A grey ABS wheel disc on a toy-sized tracked robot needs a dark ring round it, which the plastic track runs on. Six thousand a year, at low cost.

Requirements, with axial positions from the track's inner edge outward:

- The disc's rim is 37.4 mm across, from 27 to 29.9 mm, with a flat back face at 27 mm that reaches in to about 17 mm radius.
- The track's inner face needs a running radius of 22.5 mm.
- Guide horns pass on the inner side, with their faces at 25.3 mm; they mustn't rub in normal running.
- Up to 20.6 N radially.
- The ring must not come off or turn on the disc, and must sit square without a jig.
- The outer face is visible.

I mould the ring in black ABS, the same plastic as the disc, so a solvent cement can bond the two. The seat is 37.6 mm across, which leaves 0.1 mm all round for the cement over a band 2.9 mm wide.

A lip 1.2 mm thick turns inward behind the disc and stops against its back face. That sets the ring square as it is pushed on, with no jig. Sideways pushes from the horns press the lip against the disc, and don't peel the joint.

The ring runs from 25.8 to 30.2 mm, which leaves 0.5 mm to the horns. It is 45 mm across at the back and 44.8 mm at the front, for draft. The visible outer edge has a 1.2 mm radius, and a chamfer at the mouth of the seat helps it start on the disc.

The model, in CadQuery:

```python
"""Idler tyre."""

import cadquery as cq

IDLER_R = 22.5
TYRE = (25.8, 30.2)
DISC_R = 18.7
DISC_SEAT_Z, TYRE_LIP, CEMENT_GAP = 27, 1.2, 0.1

back, front = TYRE
seat, lip = DISC_R + CEMENT_GAP, DISC_R - TYRE_LIP
tyre = (
    cq.Workplane("XZ")
    .polyline([
        (lip, back),
        (IDLER_R, back),
        (IDLER_R - 0.1, front),
        (seat + 0.3, front),
        (seat, front - 0.3),
        (seat, DISC_SEAT_Z),
        (lip + 0.1, DISC_SEAT_Z),
    ])
    .close()
    .revolve(360, (0, 0, 0), (0, 1, 0))
    .faces(">Z")
    .edges(cq.selectors.RadiusNthSelector(-1))
    .fillet(1.2)
)

result = tyre
```
